In the docking arm's latch a 12 mm screw pulls with 20 kN, and up to 23 kN at its peak. The pull goes from the screw's head through a needle thrust bearing into two nested disc springs, and from them into a fixed wall. We need the piece between bearing and springs.

Bearing side: a flat washer 17 x 30 mm and 1 mm thick, which is too thin to bridge any hollow. Spring side: 25.4 mm bore, 50 mm outside. The springs' inner edge rests on this piece and their outer edge on the wall. The nested pair is 7.1 mm high when free and 6.0 when flat, and must stay centred on the screw.

The screw turns slowly inside the piece, which stands still. The place is in vacuum, with grease. One a year.

A disc spring loads its seat along a narrow edge, while the thin bearing washer wants an even face. The piece is therefore 420 stainless, turned, hardened, and ground on the bearing side.

It is 31 mm across and backs the washer over its whole 30 mm. On that face 23 kN make about 48 MPa. The springs' edge presses at a radius of about 13 mm, within the washer's band of 8.5 to 15 mm. The load thus goes almost straight through the 5 mm body and hardly bends it.

A spigot of 25.2 mm centres the springs in their 25.4 mm bore. It is 5.5 mm high, so even with the springs flat at 6.0 it stays 0.5 mm off the wall and can't short-circuit them.

The bore is 12.2 mm. The screw turns freely in it, and the bearing washer is still fully supported at its inner edge.

The part in build123d (millimetres):

```python
"""Spring seat."""

from math import hypot
from build123d import *

LEAD_IN = 0.5
GUIDE_Z = 158
LATCH_SPRING, LATCH_NESTED = (25.4, 50, 3, 1.1), 2  # DIN 2093 A 50: bore, outside, thickness and cone
SPRING_SEAT, SPRING_SEAT_SPIGOT = (31, 5), (25.2, 5.5)  # diameter and height
LATCH_STACK_Z = GUIDE_Z - LATCH_NESTED * LATCH_SPRING[2] - LATCH_SPRING[3]
SPRING_SEAT_Z = LATCH_STACK_Z - SPRING_SEAT[1]
DRAW_D = 12


def outline(points, plane=Plane.XY, radius=0):
    """A polygon; a point's third number rounds that corner, and radius the others."""
    corners = [p[:2] for p in points]
    if sum(a[0] * b[1] - a[1] * b[0] for a, b in zip(corners, corners[1:] + corners[:1])) < 0:
        corners.reverse()
    with BuildSketch(plane) as sketch:
        Polygon(*corners, align=None)
        for x, y, r in ((*p, radius)[:3] for p in points):
            if r:
                fillet(sketch.vertices().sort_by_distance((x, y, 0))[0], r)
    return sketch.sketch


def broken(points):
    """The corners of a turned section (r, z); a point's third number chamfers that corner."""
    corners = []
    for before, (r, z, *size), after in zip(points[-1:] + points[:-1], points, points[1:] + points[:1]):
        for other in (before, after) if size else ():
            share = size[0] / hypot(other[0] - r, other[1] - z)
            corners.append((r + (other[0] - r) * share, z + (other[1] - z) * share))
        if not size:
            corners.append((r, z))
    return corners


def section(points):
    return outline(broken(points), Plane.XZ)


# hardened and ground: it takes the disc springs' inner edge, and backs the needle bearing over its whole face
bore, rim, spigot, top = DRAW_D / 2 + 0.1, SPRING_SEAT[0] / 2, SPRING_SEAT_SPIGOT[0] / 2, LATCH_STACK_Z + SPRING_SEAT_SPIGOT[1]
with BuildPart() as seat:
    revolve(section([(bore, SPRING_SEAT_Z), (rim, SPRING_SEAT_Z), (rim, LATCH_STACK_Z), (spigot, LATCH_STACK_Z), (spigot, top, LEAD_IN), (bore, top)]), Axis.Z)

result = seat.part
```
